- Holds an upright sensor mast on the roof plate of a mobile robot. One per robot, 100 a year.
- Datum: top of the roof plate, on the mast's axis.
- Mast: aluminium tube, 46 mm outside, 40 mm inside.
- Plate: 30 mm hole on the axis and four M5 threads on a 68 mm circle, at 45° to the robot's length.
- A 6 mm sensor lead comes up through that hole into the mast.
- A plastic roof skin lies 50 mm above the plate; its hole for the mast is 48 mm.
- Somebody may push with 150 N sideways, 455 mm above the plate.
- Under the roof it is dry, apart from condensation.

The push gives 150 N x 455 mm = 68 N m, so the foot needs a long grip on the tube and a wide stance on the plate.

The socket is 46.3 across and 39 deep, with 0.15 mm all round for adhesive. Peak pressure in it is about 6 x 68,000 / (46 x 39²) = 6 MPa, which a structural adhesive bears. Bonding also avoids cross holes where the tube bends most.

The foot is 44 high and stays 6 mm below the roof skin, since its 54 mm collar would not pass the hole. The flange is 80 across and 8 thick; screw heads on the 68 mm circle just clear the collar. The worst-placed screw sees about 0.6 kN.

A 5 mm floor with a 30 mm bore supports the tube's end and lets the lead through. The piece is round, so it is turned from 6061 bar and then drilled.

The part in FreeCAD (millimetres):

```python
"""Mast foot."""

import math
import FreeCAD as App
import Part
from FreeCAD import Vector

MAST_D = 46
MAST_FOOT = 80
MAST_PCD = 68
CLEAR = {3: 3.4, 4: 4.5, 5: 5.5, 6: 6.6, 8: 9, 10: 11, 12: 13.5}


def circle_of(pcd, count):
    """Places on a bolt circle: so many evenly, half a step off the x axis."""
    angles = [math.radians((k + 0.5) * 360 / count) for k in range(count)]
    return [(pcd / 2 * math.cos(a), pcd / 2 * math.sin(a)) for a in angles]


def holes(points, d, depth, z):
    """Holes that go from the level z down into the piece."""
    return [Part.makeCylinder(d / 2, depth, Vector(x, y, z - depth)) for x, y in points]


flange = Part.makeCylinder(MAST_FOOT / 2, 8)
sleeve = Part.makeCylinder(MAST_D / 2 + 4, 44 - 8, Vector(0, 0, 8))
socket = Part.makeCylinder(MAST_D / 2 + 0.15, 44 - 5, Vector(0, 0, 5))
bore = Part.makeCylinder(15, 44)

foot = flange.fuse(sleeve).cut(socket).cut(bore)
for hole in holes(circle_of(MAST_PCD, 4), CLEAR[5], 8, 8):
    foot = foot.cut(hole)

result = foot.removeSplitter()
Part.show(result)
```
